Close the rear of a stepper motor and carry its encoder. Everything is measured from the stator's end face, z = 0, on the motor's axis.

The stator is 56 mm square with cut-away corners and a 34 mm bore. M3 tie screws come through it at (±15, ±24) and reach z = 9. Windings and their connection board fill radii of 18.4 to 24.4 mm up to z = 1, and of 18.4 to 23.9 mm from there up to z = 10.5. A 26 x 8 mm bearing sits at z = 4.6 to 12.6, pressed forward by a wave washer 1.4 mm high as fitted. The shaft goes on through the end at 6.2 mm.

The motor lead, 5 mm thick, leaves toward +x at y = 10, z = 8, in a rubber grommet with an 8 mm body and a lip 1.3 mm larger all round. A crimped ring, 6.6 mm across and 2 mm long, stops the lead on the grommet's inner side. A pull on the lead must end in this part. The lead is already in its grommet when the motor is closed.

Outside, a 24 mm square board, 1 mm thick, lies at z = 19 on M2 screws at (6.5, 9.5) and (-6.5, -9.5), under a 28 mm square cap. Its cable, 5.8 mm thick in its sleeve, leaves toward +x at z = 22. We make 10,000 a year.

A die casting in A380 gives the winding room, cable slot and board pads in one piece. Spigot and bearing seat are milled, and the holes tapped.

The bell is 17 mm long with a 3 mm end wall. Its 33.96 mm spigot fits the stator's bore, and the bearing's seat, cut with it, ends at z = 14, where the washer rests. The M3 threads are 10 mm deep in blind 12 mm holes, which don't open at the rear.

The cable slot is open toward the stator, so the lead drops in with its grommet on. Its inner part is wider and ends in a ledge that holds the grommet's lip against a pull.

Two 5 mm pads, 2 mm high, lift the board off the wall and add length to the M2 threads. A small cast saddle supports the encoder cable, which the cap presses onto it.

CAD program (build123d, mm):

```python
"""Rear bell."""

import functools
import math
from build123d import *

CORE = {2: 1.6, 3: 2.5, 4: 3.3, 6: 5, 8: 6.8}  # tap drills
LEAD_IN = 0.5  # chamfer of bores and shaft ends
EDGE = 0.3  # chamfer of small bores and tapped holes
STOCK = 0.4  # left on faces that are machined
DRAFT_OUT = 1.2
DRAFT_IN = 2.5
DRAFT_PIN = 3  # cored holes and low walls
CAST_FILLET = 0.8
PILOT_PLAY = 0.04  # off the diameter of a spigot that slips in
MOTOR_W = 56.4
MOTOR_SQUARE = 47.14
SCALLOP_R, SHOULDER_R = 4.4, 3.5
REAR_BELL_L = 17
REAR_SEAM_Z, REAR_SEAM_STEP, REAR_EDGE_R = 11.5, 0.1, 2.5
BELL_FLOOR, BELL_ROOM_D, BELL_SPIGOT_H = 3, 49.5, 1.5
REAR_HOLE_D = 8
BEARING_D = 26
TIE_X, TIE_Y = 15, 24
TIE_HOLES = [(sx * TIE_X, sy * TIE_Y) for sx, sy in ((1, 1), (-1, 1), (-1, -1), (1, -1))]
TIE_TAP = 10
TIE_DRILL = 12
STATOR_BORE_D = 34
OUTLET_W, OUTLET_Y, OUTLET_Z, OUTLET_FROM = 8, 10, 8, 17.6  # the motor cable's slot in the rear bell
GROMMET_X, GROMMET_RIM, GROMMET_LIP_T = 24.3, 1.3, 1.5
CAP_W = 28
CAP_WALL = 1.5
CAP_SCREWS = [(6.5, 9.5), (-6.5, -9.5)]
CAP_CABLE_Z = 5
BOARD_PAD_D, BOARD_PAD_H = 5, 2
GRIP_D = 5.2  # the cap squeezes the encoder's sleeve and jacket by a tenth
REAR_SEAT_DEPTH = REAR_BELL_L - BELL_FLOOR


def tapered(sketch, start, end, angle, radius=0):
    """The sketch, drawn at height start and narrowing by the draft angle to height end, where its edge is rounded."""
    way = 1 if end > start else -1
    with BuildPart(mode=Mode.PRIVATE) as prism:
        extrude(Pos(0, 0, start) * sketch, amount=abs(end - start), dir=(0, 0, way))
        draft(prism.faces().sort_by(Axis.Z)[1:-1], Plane((0, 0, start), z_dir=(0, 0, way)), angle)
        if radius:
            fillet(prism.faces().sort_by(Axis.Z)[-(way > 0)].edges(), radius)
    return prism.part


def half_section(steps):
    """A turned piece's half section from (diameter, height) corners."""
    with BuildSketch(Plane.XZ, mode=Mode.PRIVATE) as section:
        Polygon(*[(d / 2, z) for d, z in steps], align=None)
    return section.sketch


def tapped_hole(size, thread, drilled, mouth=EDGE):
    """What a countersunk, tapped hole takes away below z = 0."""
    below = [(CORE[size], -thread), (CORE[size], -drilled)] if drilled > thread else []
    with BuildPart(mode=Mode.PRIVATE) as hole:
        revolve(half_section([(0, 0), (size + 2 * mouth, 0), (size, -mouth), (size, -thread), *below, (0, -drilled)]), Axis.Z)
    return hole.part


def chamfered_bore(d, depth, mouth=LEAD_IN):
    """What a bore with a lead-in takes away below z = 0."""
    with BuildPart(mode=Mode.PRIVATE) as bore:
        revolve(half_section([(0, 0), (d + 2 * mouth, 0), (d, -mouth), (d, -depth), (0, -depth)]), Axis.Z)
    return bore.part


def disc(d, x=0, y=0):
    with BuildSketch(mode=Mode.PRIVATE) as sketch:
        with Locations((x, y)):
            Circle(d / 2)
    return sketch.sketch


def panel(length, width, radius, x=0, y=0):
    with BuildSketch(mode=Mode.PRIVATE) as sketch:
        with Locations((x, y)):
            RectangleRounded(length, width, radius)
    return sketch.sketch


def corners(sketch):
    """The vertices at which the outline of a sketch in the making kinks."""
    found, tips = [], [(tuple(edge @ end), edge % end) for edge in sketch.edges() for end in (0, 1)]
    for vertex in sketch.vertices():
        at = tuple(vertex)
        ways = [way for tip, way in tips if math.dist(tip, at) < 1e-5]
        if ways[0].cross(ways[1]).length > 0.05:
            found.append(vertex)
    return ShapeList(found)


def under(x, y, z):
    """A place that faces down."""
    return Location((x, y, z), (180, 0, 0))


def slope(angle):
    return math.tan(math.radians(angle))


def ends(d, low, high, first=LEAD_IN, last=LEAD_IN):
    """A diameter from low to high with a chamfer at each end; negative chamfers open a bore."""
    start = [(d - 2 * first, low), (d, low + abs(first))] if first else [(d, low)]
    end = [(d, high - abs(last)), (d - 2 * last, high)] if last else [(d, high)]
    return start + end


def turned(outside, inside=None):
    """The half section between an outside and a bore."""
    return half_section(outside + (inside or [(0, outside[0][1]), (0, outside[-1][1])])[::-1])


@functools.cache
def motor_outline():
    with BuildSketch(mode=Mode.PRIVATE) as outline:
        Rectangle(MOTOR_W, MOTOR_W)
        reach = MOTOR_SQUARE - 2 * SCALLOP_R + MOTOR_W / 2
        with GridLocations(reach, reach, 2, 2):  # cut-away corners, like the stator's
            RectangleRounded(MOTOR_W / 2, MOTOR_W / 2, SCALLOP_R, mode=Mode.SUBTRACT)
        fillet(corners(outline), SHOULDER_R)
    return outline.sketch


def bell_inside(bell_end, floor, seat):
    """What the ejector die takes out of a bell that opens toward bell_end: the coils' room and the bearing's cored seat."""
    way = math.copysign(1, bell_end - floor)
    face, tip = bell_end + way * STOCK, bell_end + way * BELL_SPIGOT_H
    boss_d = STATOR_BORE_D + 1.5 * STOCK
    with BuildPart(mode=Mode.PRIVATE) as room:
        lean = 2 * abs(face - floor) * slope(DRAFT_IN)
        near_d = boss_d + 2 * abs(tip - face) * slope(DRAFT_IN)
        revolve(half_section([(near_d, face), (near_d + lean, floor), (BELL_ROOM_D - lean, floor), (BELL_ROOM_D, face)]), Axis.Z)
        fillet(room.faces().sort_by(Axis.Z)[-(way < 0)].edges(), CAST_FILLET)
        add(tapered(disc(BEARING_D - 1.5 * STOCK), tip, seat + way * STOCK, DRAFT_IN - 0.5))
    return tapered(disc(near_d), face, tip, DRAFT_IN), room.part


def bell_machining(bell_end, seat, way):
    """What is cut from a bell's inner side: its face, the spigot that centres it in the stator, and the bearing's seat."""
    with BuildPart(mode=Mode.PRIVATE) as cut:
        revolve(turned(ends(2 * MOTOR_W, 0, BELL_SPIGOT_H, 0, 0), ends(STATOR_BORE_D - PILOT_PLAY, 0, BELL_SPIGOT_H, 0, EDGE)), Axis.Z)
        with Locations((0, 0, BELL_SPIGOT_H)):
            add(chamfered_bore(BEARING_D, abs(bell_end - seat) + BELL_SPIGOT_H))
    return (Pos(0, 0, bell_end) if way > 0 else under(0, 0, bell_end)) * cut.part


def outlet_section(grow=0, floor=0):
    """The U of the motor cable's slot, seen along x, from height floor up."""
    lean = OUTLET_Z * slope(DRAFT_PIN)
    radius = OUTLET_W / 2 + grow
    with BuildSketch(Plane.YZ, mode=Mode.PRIVATE) as section:
        with BuildLine():
            foot = radius + lean * (1 - floor / OUTLET_Z)
            Polyline((radius, OUTLET_Z), (foot, floor), (-foot, floor), (-radius, OUTLET_Z))
            ThreePointArc((-radius, OUTLET_Z), (0, OUTLET_Z + radius), (radius, OUTLET_Z))
        make_face()
    return section.sketch


def outlet(start, end, floor=0):
    """The slot between two values of x; its inner part is wider, and ends in the drafted ledge that the grommet's lip bears on."""
    ledge = Plane((GROMMET_X + GROMMET_LIP_T, 0, OUTLET_Z), z_dir=(1, 0, slope(DRAFT_IN)))
    with BuildPart(mode=Mode.PRIVATE) as slot:
        extrude(Pos(start, 0) * outlet_section(GROMMET_RIM, floor), amount=end - start, dir=(1, 0, 0))
        split(bisect_by=ledge, keep=Keep.BOTTOM)
        extrude(Pos(start, 0) * outlet_section(floor=floor), amount=end - start, dir=(1, 0, 0))
    return slot.part


def rear_bell_outside():
    """The bell's crown as the cover die forms it, above the seam."""
    with BuildSketch(mode=Mode.PRIVATE) as seam:
        add(motor_outline())
        offset(amount=-REAR_SEAM_STEP)
    with BuildPart(mode=Mode.PRIVATE) as crown:
        add(tapered(seam.sketch, REAR_SEAM_Z, REAR_BELL_L, DRAFT_OUT, REAR_EDGE_R))
        for x, y in CAP_SCREWS:  # carry the encoder board
            add(tapered(disc(BOARD_PAD_D, x, y), REAR_BELL_L, REAR_BELL_L + BOARD_PAD_H, DRAFT_PIN))
        saddle = panel(CAP_WALL, GRIP_D - STOCK, LEAD_IN, (CAP_W - CAP_WALL) / 2)  # grips the encoder cable against the cap
        add(tapered(saddle, REAR_BELL_L, REAR_BELL_L + CAP_CABLE_Z - GRIP_D / 2, DRAFT_PIN))
        add(tapered(disc(REAR_HOLE_D), REAR_BELL_L, REAR_SEAT_DEPTH - STOCK, DRAFT_PIN), mode=Mode.SUBTRACT)
    return crown.part


def rear_bell_casting():
    spigot, room = bell_inside(0, REAR_BELL_L - BELL_FLOOR, REAR_SEAT_DEPTH)
    with BuildPart(mode=Mode.PRIVATE) as bell:
        add(rear_bell_outside())
        add(tapered(motor_outline(), REAR_SEAM_Z, -STOCK, DRAFT_OUT))
        add(spigot)
        add(room, mode=Mode.SUBTRACT)
        with Locations((0, OUTLET_Y)):
            add(outlet(OUTLET_FROM, MOTOR_W, -STOCK), mode=Mode.SUBTRACT)
    return bell.part


with BuildPart() as bell:
    add(rear_bell_casting())
    add(bell_machining(0, REAR_SEAT_DEPTH, -1), mode=Mode.SUBTRACT)
    with Locations(*[under(x, y, 0) for x, y in TIE_HOLES]):
        add(tapped_hole(3, TIE_TAP, TIE_DRILL), mode=Mode.SUBTRACT)
    with Locations(*[(x, y, REAR_BELL_L + BOARD_PAD_H) for x, y in CAP_SCREWS]):  # M2
        Hole(2 / 2, BOARD_PAD_H + BELL_FLOOR)

result = bell.part
```
